Job: the first reduction gear in a micro servo, loose on a fixed 1.0 mm steel pin. Heights are from the underside of its wheel.

A brass pinion drives it: 7 teeth, module 0.3, 25 degrees, shifted outward 0.4 module, 2.85 over the tips, from -0.15 to 1.65, with its axis 5.55 from the pin. Reduction here is 32:7. It drives a wheel of 42 teeth, module 0.231, 9.96 over the tips, between 1.3 and 2.6, at 6.0 mm on the opposite side. Reduction there is 4.2:1.

It rests on a boss at -0.02, and the next gear on the pin starts at 2.9. The well round it is 10 mm across. It turns at about 3,700 rpm under load, greased, and passes on 4.4 N at the tooth when the motor stalls.

This is the fastest gear on the pin and the least loaded, so I choose acetal: it slides well on steel and has no glass to wear the pin or the brass pinion.

Wheel and pinion are one shot, gated on the axis so that the teeth stay round. The bore is then reamed to 1.03. The wheel has 32 teeth, 9.32 over the tips, and is 1 mm thick, which leaves 0.3 under the wheel that overlaps it. The pinion has 10 teeth and is 2.93 across, with 0.45 mm of rim over the bore. The gear is 2.88 tall, 0.02 short of the next one.

At stall, 4.4 N / (0.231 x 1.3 x 0.3) is about 49 MPa at the pinion's roots, with a form factor of 0.3. Acetal stands about 65, so it survives a stall but shouldn't be cycled there.

The model, in FreeCAD:

```python
"""First gear."""

import FreeCAD as App
import Part
from FreeCAD import Vector
from math import acos, atan, cos, pi, radians, sin, tan

TOP_SEAM = 16.5
LEAD_IN = 0.15
WELL_H = 0.8
DECK_TOP = TOP_SEAM - WELL_H
MOTOR_CENTRES, GEAR_CENTRES = 5.55, 6  # from the pin to the motor and to the output
STAGES = [(0.3, 7, 32, 1, 0.4, 2.85, 9.32, 0.095),
          (2 * GEAR_CENTRES / 52, 10, 42, 1.3, 0.4, 2.93, 9.96, 0.05),
          (2 * GEAR_CENTRES / 38, 9, 29, 2.1, 0.35, 3.65, 9.56, 0.05),
          (0.4, 7, 23, 4.5, 0.2, 3.72, 9.76, 0.06)]
PRESSURE_ANGLE = 25
BACKLASH = [0.06, 0.04, 0.04, 0.04]  # stage by stage; with the running play the output has 2 deg of free play
PINION_THINNING = 0.025  # in modules; the rest of the backlash comes off the wheel's teeth
RUN_PLAY = 0.03  # on the diameter; the bores of gears, deck and cover are cored small and reamed
WHEEL_GAP = 0.3
THRUST_GAP = 0.02
WHEEL_Z = [DECK_TOP + WHEEL_GAP + sum(stage[3] + WHEEL_GAP for stage in STAGES[:k]) for k in range(4)]
PIN_D = 1


def polar(radius, angle):
    return Vector(radius * cos(angle), radius * sin(angle), 0)


def involute(angle):
    return tan(angle) - angle


def spline(points):
    curve = Part.BSplineCurve()
    curve.interpolate(points)
    return curve.toShape()


def gear_outline(module, teeth, shift, tip, root, gap_at, thinning):
    """Involute teeth with fully rounded roots, between the radii root and tip; one gap points to the angle gap_at; thinning is in modules."""
    alpha = radians(PRESSURE_ANGLE)
    base = module * teeth / 2 * cos(alpha)
    gap = (pi / 2 - 2 * shift * tan(alpha) + thinning) / teeth - involute(alpha)
    first, last = 0, tan(acos(base / (tip + 0.1 * module)))
    for _ in range(60):  # the roll angle at which the root's arc runs into the flank without a notch
        first = max(0, root / base - tan(pi / 4 - (gap + first) / 2))
    rolls = [first + (last - first) * (k / 5) ** 0.7 for k in range(6)]
    flank = [polar(base / cos(atan(roll)), gap + roll - atan(roll)) for roll in rolls]
    other = [Vector(p.x, -p.y, 0) for p in flank]
    outer = Vector(tip + module, 0, 0)
    space = Part.Face(Part.Wire([
        spline(other),
        Part.makeLine(other[-1], outer),
        Part.makeLine(outer, flank[-1]),
        spline(flank),
        Part.Arc(flank[0], Vector(root, 0, 0), other[0]).toShape(),
    ]))
    centre, axis = Vector(0, 0, 0), Vector(0, 0, 1)
    disc = Part.Face(Part.Wire(Part.makeCircle(tip)))
    outline = disc.cut([space.rotated(centre, axis, 360 * k / teeth) for k in range(teeth)])
    return outline.Faces[0].rotated(centre, axis, gap_at)


def wheel_outline(stage, toward):
    """The wheel of a stage, with a gap toward its pinion; its shift makes the pair fit their centres."""
    module, mate_teeth, teeth, _, mate_shift, mate_d, tip_d, clearance = STAGES[stage]
    alpha, both, centres = radians(PRESSURE_ANGLE), mate_teeth + teeth, GEAR_CENTRES if stage else MOTOR_CENTRES
    working = acos(module * both / 2 * cos(alpha) / centres)
    shift = (involute(working) - involute(alpha)) * both / (2 * tan(alpha)) - mate_shift
    return gear_outline(module, teeth, shift, tip_d / 2, centres - mate_d / 2 - clearance, toward, BACKLASH[stage] / module - PINION_THINNING)


def pinion_outline(stage, toward):
    """The pinion of a stage, with a tooth toward its wheel."""
    module, teeth, _, _, shift, tip_d, mate_d, clearance = STAGES[stage]
    centres = GEAR_CENTRES if stage else MOTOR_CENTRES
    return gear_outline(module, teeth, shift, tip_d / 2, centres - mate_d / 2 - clearance, toward + 180 / teeth, PINION_THINNING)


def lead_in(d, size=LEAD_IN):
    """The cone that chamfers a hole's mouth at z = 0; the hole runs toward +z."""
    return Part.makeCone(d / 2 + size, d / 2, size)


stage = 0
wheel_toward = 180
pinion_toward = 0
shaft_d = PIN_D

face, height = STAGES[stage][3], WHEEL_Z[stage + 2] - THRUST_GAP - WHEEL_Z[stage]
wheel = wheel_outline(stage, wheel_toward).extrude(Vector(0, 0, face))
pinion = pinion_outline(stage + 1, pinion_toward).extrude(Vector(0, 0, height))
gear = wheel.fuse(pinion).removeSplitter()
gear = gear.cut(Part.makeCylinder((shaft_d + RUN_PLAY) / 2, height))
gear = gear.cut(lead_in(shaft_d + RUN_PLAY))

result = gear
Part.show(result)
```
